Between a track spot's box and its lamp, this piece carries both joints. Heights run from the underside of the box's floor. The floor is 2 mm thick with a 12.3 mm hole, and has a 0.5 mm friction washer, 20 mm across, on each side. Above come a wave spring to be held at 3.8 mm, a 2.5 mm stop washer that must not turn on the piece, and an M10 x 1 nut. The lamp tilts on an axis 46 mm below. Its cheek, 3.5 mm thick with a 6.1 mm hole, starts 6.2 mm off the centre line; washers and springs add 0.5 mm inside it and 2 mm outside, under an M3 screw with a 9 mm washer that seats on the piece. The lamp's slot is 12.2 mm wide, and its ends must meet the piece 5.45 mm off centre, 12 mm above the axis. Leads in a 3.2 mm sleeve pass through. It carries 12 N and 0.8 N·m; 300,000 a year.

A collar, a thread, a bore and a sideways pin in one piece would take much machining from bar. At this volume it is die cast in zinc, which flows into the fine pin. Only collar, journal and thread are turned.

Lengths set both frictions. The journal, 12 mm across, runs 6.8 mm from collar to shoulder, which is floor, two washers and the spring at 3.8 mm. The pivot pin, 6 mm across, is 6 mm long, which is its whole stack. The assembler just tightens the nut and the screw.

Flats 8.4 mm apart on the thread key the stop washer. The collar is 26 mm across and hides the friction washer. Below it the stem tapers from 14.8 to 9.4 mm, and is about 5.45 mm in radius where the slot's ends meet it.

The bore narrows from 5.6 to 4 mm for draft. It runs on as a groove across the halved eye, so the leads cross the tilt axis and are not pulled as the lamp tilts.

The part in FreeCAD (millimetres):

```python
"""Stem. z = 0 lies 30 mm above the underside of the box's floor. stock: what the casting has for turning, on collar, journal and thread."""

import math

import FreeCAD as App
import Part
from FreeCAD import Vector

BOX_H = 30
BOX_WALL = 2
FLOOR = BOX_WALL - BOX_H
COLLAR_D, COLLAR_T, STEM_R, STEM_END_R = 26, 1.5, 7.4, 4.7
SHIM_T = 0.5
WAVE_H = 3.8
DISC_H = 0.5
COLLAR_Z, STOP_Z = -BOX_H - SHIM_T, FLOOR + SHIM_T + WAVE_H  # the journal's ends: its length sets the wave spring, for 0.3 N m
JOURNAL_D = 12
THREAD = 10
FLATS = 8.4
STEM_TOP = -17
BORE_R = (2.8, 2)  # for the sleeved leads
PIVOT_Z, PIVOT_D, SHOULDER, EYE_R, EYE_T, CHEEK_T = -76, 6, 9, 6, 5.7, 3.5
CHEEK_X = EYE_T + SHIM_T
DISC_X = CHEEK_X + CHEEK_T + 2 * SHIM_T
PIVOT_END = DISC_X + 2 * DISC_H  # the pivot pin's length sets the disc springs, for 0.27 N m
CORED_R, CORED_DEPTH = (1.42, 1.28), 8  # cast hole in the pivot pin for an M3 thread-forming screw


def xz_face(points, y=0):
    corners = [Vector(x, y, z) for x, z in points]
    return Part.Face(Part.makePolygon(corners + corners[:1]))


def stem_bore():
    """Runs on as a groove across the eye's free side, so that the leads pass through the pivot's axis."""
    top, down = Vector(0, 0, STEM_TOP + 1), Vector(0, 0, -1)
    bore = Part.makeCone(*BORE_R, STEM_TOP + 2 - PIVOT_Z + EYE_R, top, down)
    mouth = Part.makeCone(BORE_R[0] + 0.7, BORE_R[0] - 0.2, 2.2, top, down)  # flared mouth
    return bore.fuse(mouth)


stock = 0

under, collar, journal, nipple = COLLAR_Z - COLLAR_T, COLLAR_D / 2 + stock, JOURNAL_D / 2 + stock, THREAD / 2 + stock
stem = xz_face(
    [(0, PIVOT_Z), (STEM_END_R, PIVOT_Z), (STEM_R, under - 0.4), (collar, under), (collar, COLLAR_Z + stock), (journal, COLLAR_Z + 2 * stock),
     (journal, STOP_Z), (nipple, STOP_Z), (nipple, STEM_TOP + stock), (0, STEM_TOP + 1.5 * stock)]
).revolve(Vector(0, 0, 0), Vector(0, 0, 1), 360)
stem = stem.makeFillet(1, [e for e in stem.Edges if isinstance(e.Curve, Part.Circle) and abs(e.Curve.Radius - STEM_R) < 1e-4])
if not stock:
    stem = stem.makeChamfer(0.6, [max(stem.Edges, key=lambda e: e.CenterOfMass.z)])

# halved at the eye, where the leads come out
stem = stem.cut(
    xz_face(
        [(0, PIVOT_Z + SHOULDER), (-STEM_R, PIVOT_Z + SHOULDER + 1), (-STEM_R, PIVOT_Z), (0, PIVOT_Z)],
        y=-STEM_R,
    ).extrude(Vector(0, 2 * STEM_R, 0))
)
for r, start, end, draft in (EYE_R, 0, EYE_T, 2), (PIVOT_D / 2, EYE_T, PIVOT_END, 0.7):  # eye and pivot pin
    length = end - start
    end_r = r - length * math.tan(math.radians(draft))
    stem = stem.fuse(Part.makeCone(r, end_r, length, Vector(start, 0, PIVOT_Z), Vector(1, 0, 0)))
stem = stem.removeSplitter()

cored = Part.makeCone(*CORED_R, CORED_DEPTH, Vector(PIVOT_END, 0, PIVOT_Z), Vector(-1, 0, 0))
stem = stem.cut(cored)
for side in (-1, 1):  # flats for the stop washer
    stem = stem.cut(Part.makeBox(2, THREAD, BOX_H, Vector(side * (FLATS / 2 + 1) - 1, -THREAD / 2, STOP_Z)))
stem = stem.cut(stem_bore())

result = stem.removeSplitter()
Part.show(result)
```
